- Rear side of a battery module's sealed box (IP55). It carries half the stack above and holds the relief valve.
- Datum: middle of the lower edge on the outer face; x right seen from the front, z up, depth inward, mm.
- Modules repeat every 233. The end walls' outer faces are at x = ±331.
- The next module stands on the top with a rim 9 deep. Behind it lies the lid's gasket, at depth 10 to 26.
- Six lid standoffs, 7.1 across, sit at depth 18, from x = -294 in steps of 120.
- The cell block is lowered past the top edge; its side is at depth 28.
- At the bottom, the lid of the module below begins at depth 10.
- Relief valve M40 at (220, 150); it opens at 4 kPa.
- Load from above: 1,375 N.
- 100,000 a year.

One folded sheet can be wall, foot and gasket seat. I blank, pierce and fold it from 1.21 mm DC01, which welds tightly to the other walls, and coat it with the finished box. At 100,000 a year the press tools pay.

The upper flange is 26 mm deep: 9 mm for the next module's rim, 1 mm of gap and 16 mm for the gasket. The cell block still passes with 2 mm to spare. The lower flange is 9 mm deep and so clears the lid below by 1 mm.

The weight is a small load. Beside the valve's hole, 1,375 N on (662 - 40.3) x 1.21 mm gives 1.8 MPa. Inside pressure matters more: taken as a strip over the full height, 4 kPa gives 0.004 x 233² / 8 = 27 N mm per mm, or 111 MPa, which DC01 bears.

The valve's hole is 40.3 mm, a clearance of 0.3 mm on its thread. Six 7.1 mm holes in the upper flange take the standoffs.

The model, in FreeCAD:

```python
"""Rear wall."""

import FreeCAD as App
import Part
from FreeCAD import Vector

WIDTH = 732
DEPTH = 372
PITCH = 233
SHEET = 1.21
STANDOFF_D = {3: 4.2, 4: 7.1}
COVER_DEPTH = 35
BOX_X, BOX_Y = WIDTH / 2 - COVER_DEPTH, DEPTH / 2  # outer faces of the steel box
RIM, LEDGE = 9, 26  # the walls' lower and upper flanges; the strapped cell block is lowered between the ledges
LID_W = 352
GASKET_W = 16
LID_SCREW_PITCH = 120
LID_STAGGER = 6
LID_SCREW_Y = (LID_W - GASKET_W) / 2
LID_ROW = [LID_STAGGER + k * LID_SCREW_PITCH / 2 for k in range(-5, 6, 2)]
VALVE_THREAD = 40
VALVE_X = 220
VALVE_Z = 150
GLAND_PLAY = 0.3


def holes(d, points, normal=Vector(0, 0, 1), reach=10):
    """Punches through a sheet that lies on the plane of the points."""
    return [Part.makeCylinder(d / 2, 2 * reach, p - normal * reach, normal) for p in points]


def make_side_wall():
    """The outer face is y = 0, and both flanges turn inward."""
    length = 2 * BOX_X
    profile = [
        (-RIM, 0),
        (0, 0),
        (0, PITCH),
        (-LEDGE, PITCH),
        (-LEDGE, PITCH - SHEET),
        (-SHEET, PITCH - SHEET),
        (-SHEET, SHEET),
        (-RIM, SHEET),
    ]
    points = [Vector(-BOX_X, y, z) for y, z in profile]
    wall = Part.Face(Part.makePolygon(points + points[:1])).extrude(Vector(length, 0, 0))

    # bends: outer radius at y = 0, inner radius one sheet less
    for y, radius in [(0, 2 * SHEET), (-SHEET, SHEET)]:
        bends = [e for e in wall.Edges
                 if abs(e.Length - length) < 1e-4 and abs(e.CenterOfMass.y - y) < 1e-4]
        wall = wall.makeFillet(radius, bends)

    return wall.cut(holes(STANDOFF_D[4], [Vector(x, LID_SCREW_Y - BOX_Y, PITCH) for x in LID_ROW]))


result = make_side_wall().cut(
    holes(VALVE_THREAD + GLAND_PLAY, [Vector(VALVE_X, 0, VALVE_Z)], Vector(0, -1, 0))
)
Part.show(result)
```
